This piece holds a coil under a weighing lever, in the ring-shaped gap of a magnet. Depths are measured down from the lever's flat underside.
- Coil: 22.66 mm inside, 25.2 mm outside, 6 mm high, with its middle at 6.5 mm. It is bonded on and gives off up to 0.07 W.
- Magnet: a round pole of 20 mm, from 4 to 9 mm deep, inside a bore of 26.4 mm. Nothing may touch either.
- Lever: a countersunk M3 screw comes down through it on the coil's axis and reaches 2 mm below the underside.
- Motion: 0.15 mm up and down, with 0.24 degrees of tilt.
- Force: 0.3 N. Every gram loads the lever, so keep it light, and non-magnetic.

3,000 a year are needed.

The piece is a thin cup, open downward, that reaches over the pole. Aluminium 6061-T6 is light, non-magnetic and carries the coil's heat away. As a closed ring in the magnet's field, it also damps the lever. It weighs under 5 g.

The skirt is 22.6 mm outside, which leaves 0.03 mm a side for adhesive, and 21 mm inside. That gives a wall of 0.8 mm and a gap of 0.5 mm to the pole, far more than the tilt uses. A shoulder of 23.6 mm meets the coil's top at 3.5 mm and sets its height. The skirt ends at 10 mm, 0.5 mm below the coil.

The top is a 3 mm web with an M3 hole in its centre. It lies flat on the lever and clears the pole by 1 mm. All diameters are turned about one axis, and the piece is anodised, which insulates it behind the wire's enamel.

The part in CadQuery (millimetres):

```python
"""Coil former. The skirt's open end is at z = 0 and the lever's underside at z = 10, so a depth below the lever is 10 - z."""

import cadquery as cq

FORMER_D = 22.6
FORMER_BORE = 21
FORMER_H = 10
COIL_H = 6

FORMER = [(FORMER_BORE / 2, 0), (FORMER_D / 2, 0), (FORMER_D / 2, COIL_H + 0.5), (FORMER_D / 2 + 0.5, COIL_H + 0.5), (FORMER_D / 2 + 0.5, FORMER_H),
          (1.5, FORMER_H), (1.5, FORMER_H - 3), (FORMER_BORE / 2, FORMER_H - 3)]

result = cq.Workplane("XZ").polyline(FORMER).close().revolve(360, (0, 0, 0), (0, 1, 0))
```
